- Joins the eye of a spring balancer's rod to a robot's lower arm.
- Datum: outer face of the near cheek, on the bore's axis.
- The arm has two cheeks, each 30 mm thick and 51 mm apart, with 50 mm bores in line.
- The rod's eye lies between them. Its ball has a 50 mm bore and turns in its own bearing.
- Round the near bore is a milled face 100 mm across, with two M8 threads opposite each other, 37 mm from the axis.
- Load: a pull of 12 to 40 kN across the pin, changing with every swing of the arm.
- It must neither turn nor creep out, and must come out by hand once the spring is held back.
- 600 a year.

The eye's bore fixes the diameter at 50 mm, so the question is whether that is enough. Taking 40 kN in the middle between the cheeks' centres, 81 mm apart, gives 40 x 81 / 4 = 810 Nm and 66 MPa. C45 carries that easily, even with the load changing all day.

The shank is ground to 49.96 mm. That slides through both cheeks and the ball by hand, yet leaves little play to hammer. It is 111 mm long and ends level with the far cheek. Hardening keeps the ball from wearing a groove.

A head 92 mm across and 8 mm thick rests on the milled face. Two M8 screws through it stop the pin from turning and from walking out. They carry none of the spring's pull, so two are enough.

The pin is turned in one piece, drilled, hardened, ground and oiled.

The model, in FreeCAD:

```python
"""Crank pin."""

import math
import FreeCAD as App
import Part
from FreeCAD import Vector

CLEARANCE = {3: 3.4, 4: 4.5, 5: 5.5, 6: 6.6, 8: 9.0, 10: 11.0, 12: 13.5, 16: 17.5, 24: 25.0}  # ISO 273
LEAD_IN = 0.8  # chamfer of bores, spigots and shaft ends
SLIDE = 0.04


def polar(r, angle):
    return r * math.cos(math.radians(angle)), r * math.sin(math.radians(angle))


def circle_of(r, angles, z=0):
    return [Vector(*polar(r, a), z) for a in angles]


CRANK_GAP = 51
LUG_WIDTH = 30

flange = Part.makeCylinder(92 / 2, 8, Vector(0, 0, -8))
flange = flange.makeChamfer(LEAD_IN, [e for e in flange.Edges if isinstance(e.Curve, Part.Circle)])

length = CRANK_GAP + 2 * LUG_WIDTH
pin = Part.makeCylinder((50 - SLIDE) / 2, length)
pin = pin.makeChamfer(LEAD_IN, [e for e in pin.Edges if isinstance(e.Curve, Part.Circle) and e.CenterOfMass.z > length / 2])

holes = [Part.makeCylinder(CLEARANCE[8] / 2, 9.5, p) for p in circle_of(37, (45, 225), -8.5)]

result = flange.fuse(pin).removeSplitter().cut(holes)
Part.show(result)
```
